In a small motor brake, four springs of 6 N push this plate 0.12 mm against a friction ring, and a magnet pulls it back; it must never turn, though the ring loads it with up to 0.12 N m. About the shaft's axis, the magnet's inner pole spans 9.2 to 16 mm in diameter and its outer pole 24.4 to 33.6 mm, the ring rubs from 20.6 to 24.6 mm, the springs press at radius 14.5 mm (30, 150, 210, 330°), and four fixed 4 mm posts stand at the same radius (60, 120, 240, 300°). The shaft is 8.5 mm, the housing bore 34 mm, two 2.5 mm screws pass at radius 14.7 mm (0, 180°) and two 1.3 mm leads at radius 15 mm (90°), and the yearly need is 3,000.

The plate is the moving half of a magnet, so it is mild steel. At 2.3 mm thick its section at the inner pole's edge is π × 16 × 2.3 = 116 mm², close to that pole's own 135 mm², so it does not choke the pull.

The outline is laser-cut. Only two things need precision. The faces are ground, because thickness enters directly into the 0.12 mm travel, and the flanks of the four post notches are milled. At 4.1 mm wide they leave 0.05 mm a side, which is 0.4° of turning play at that radius. The notches end at radius 12.4 mm, just outside the friction ring's 12.3 mm, so the ring always runs on an unbroken face.

The rim is 33.2 mm, 0.4 mm a side inside the housing. Open notches let the screws and leads pass. Nickel plating protects the steel.

The part in CadQuery (millimetres):

```python
"""Brake sliding plate. The posts guide it in four milled notches; stock is what the laser leaves on their flanks, and 0 draws the finished plate."""

from math import cos, radians, sin
import cadquery as cq

FRAME_D = 38
TOP = 90
BOND = 0.05
TIE_ANGLES = (0, 180)
TIE_R = 14.7
TIE_NOTCH = 3.4
BRAKE_BOLT_R = 14.5
BRAKE_SCREW_ANGLES = (60, 120, 240, 300)
BRAKE_PLATE_D = 33.2
SLIDING_T = 2.3
SLIDING_BORE = 9.6
SPACER_NOTCH = 4.1
LEAD_NOTCH = 4
LEAD_NOTCH_R = 13.5


def polar(r, angle):
    return r * cos(radians(angle)), r * sin(radians(angle))


def notches(r, width, angles):
    """Notches open to the rim, their round inner ends centred at radius r."""
    cut = cq.Workplane("XY")
    for angle in angles:
        cut.add(
            cq.Workplane("XY")
            .center(*polar(r + FRAME_D / 8, angle))
            .slot2D(FRAME_D / 4 + width, width, angle)
            .extrude(SLIDING_T)
        )
    return cut


stock = 0.0

plate = (
    cq.Workplane("XY")
    .circle(BRAKE_PLATE_D / 2)
    .circle(SLIDING_BORE / 2)
    .extrude(SLIDING_T)
    .cut(notches(TIE_R, TIE_NOTCH, TIE_ANGLES))
    .cut(notches(LEAD_NOTCH_R + LEAD_NOTCH / 2, LEAD_NOTCH, [TOP]))
    .cut(notches(BRAKE_BOLT_R - BOND, SPACER_NOTCH - 2 * stock, BRAKE_SCREW_ANGLES))
)

result = plate
```
